Fitters without a torque wrench must tighten an M8 bolt to 18.1 N m and see afterwards that they did. This piece sits on the bolt's head and makes that possible.

The bolt's head is a steel hexagon, 12 mm across flats and 8.5 mm tall, with corners cut to 13.6 mm diameter. A chamfer 0.8 mm high narrows its top to 11.2 mm diameter, and one 0.4 mm high narrows its underside to 12 mm. It stands on a 20.5 mm steel washer, and the clamping force must pass from steel to steel. Tightening uses a 1/2 inch socket, by hand or with an impact wrench. Undoing, perhaps years later, uses a 5/8 inch socket. The washer should be covered from above. The connector works outdoors, and the piece must stay on the bolt without glue. We need 200,000 a year.

Two hexagons with a weak neck between them do both jobs. The upper one, 12.7 mm across flats, tightens and breaks off, so its absence shows that the bolt is tight. The lower one, 15.8 mm across flats, stays for undoing.

The neck is 12 mm outside, with a 9 mm bore. At 18.1 N m its wall sees 18,100 x 6/1,392 = 78 MPa in shear, where I expect glass-filled polyamide to fail. Moisture changes that strength, so the spread must be tested.

The socket is 8.3 mm deep for an 8.5 mm head, which keeps the rim 0.2 mm off the washer and leaves the load in steel. It is 0.08 mm tight, and a crush rib on each flat holds it on. Corner radii of 0.6 mm spare the plastic. A 21.6 mm lip covers the washer.

It is injection moulded, with one slide for the socket and one for the bore. The bore's pin sets the breaking torque, so that can be tuned in the tool.

The part in build123d (millimetres):

```python
"""Shear head."""

from math import radians, tan
from build123d import *

DRAFT = 0.5
PRESS = 0.08  # interference of a fit in plastic
CRUSH, CRUSH_R = 0.2, 0.5  # a crush rib's overlap with the bolt's flat, and its radius
BOLT_AF = 12
BOLT_HEAD_H = 8.5
BOLT_CHAMFER = 0.8
RIM_GAP = 0.2  # the steel head bears on the washer, the plastic does not
LIP_D, LIP_H = 21.6, 0.9
CUP_D, CUP_TOP_D, CUP_H = 20.6, 19.8, 7.4
UNDO_AF, UNDO_D, UNDO_TOP = 15.8, 17.7, 11.4  # for a 5/8 inch socket
DRIVE_AF, DRIVE_D, HEAD_H = 12.7, 14.2, 19.3  # for a 1/2 inch socket
NECK_D, NECK_H = 12, 0.8
NECK_BORE, BORE_FLOOR = 9, 10.7  # the neck's wall shears at 78 MPa
SOCKET_R = 0.6  # in the corners of the bolt's socket


def lean(height):
    return abs(height) * tan(radians(DRAFT))


neck = UNDO_TOP + NECK_H / 2
with BuildPart() as head:
    # the two hexagons have round corners, and the neck between them is a notch
    with BuildSketch(Plane.XZ):
        Polygon(
            (0, CUP_H), (UNDO_D / 2, CUP_H), (UNDO_D / 2, UNDO_TOP - 0.2), (NECK_D / 2, UNDO_TOP), (NECK_D / 2, UNDO_TOP + NECK_H),
            (DRIVE_D / 2, UNDO_TOP + NECK_H + 0.2), (DRIVE_D / 2, HEAD_H), (0, HEAD_H), align=None,
        )
    revolve(axis=Axis.Z)
    for flats, z0, z1 in ((UNDO_AF, CUP_H, neck), (DRIVE_AF, neck, HEAD_H)):
        with BuildSketch(Plane.XY.offset(z0)):
            Circle(LIP_D / 2)
            RegularPolygon(flats / 2, 6, major_radius=False, mode=Mode.SUBTRACT)
        extrude(amount=z1 - z0, mode=Mode.SUBTRACT)
    with BuildSketch(Plane.XZ):
        Polygon(
            (0, 0), (LIP_D / 2, 0), (LIP_D / 2, LIP_H), (CUP_D / 2, LIP_H + 0.2), (CUP_TOP_D / 2, CUP_H), (NECK_D / 2, CUP_H + 0.3), (0, CUP_H + 0.3), align=None,
        )
        fillet(vertices().sort_by_distance((CUP_TOP_D / 2, CUP_H))[0], 0.5)
    revolve(axis=Axis.Z)
    # the bolt's socket, with a crush rib on each flat
    with BuildSketch():
        RegularPolygon((BOLT_AF - PRESS) / 2, 6, major_radius=False)
        fillet(vertices(), SOCKET_R)
    extrude(amount=BOLT_HEAD_H - RIM_GAP, mode=Mode.SUBTRACT)
    with BuildSketch(Plane.XY.offset(BOLT_CHAMFER)):
        with PolarLocations(BOLT_AF / 2 - CRUSH + CRUSH_R, 6, 30):
            Circle(CRUSH_R)
    extrude(amount=BOLT_HEAD_H - RIM_GAP - BOLT_CHAMFER)
    with BuildSketch(Plane.XY.offset(HEAD_H)):
        Circle(NECK_BORE / 2 + lean(HEAD_H - neck))
    extrude(amount=BORE_FLOOR - HEAD_H, taper=DRAFT, mode=Mode.SUBTRACT)

result = head.part
```
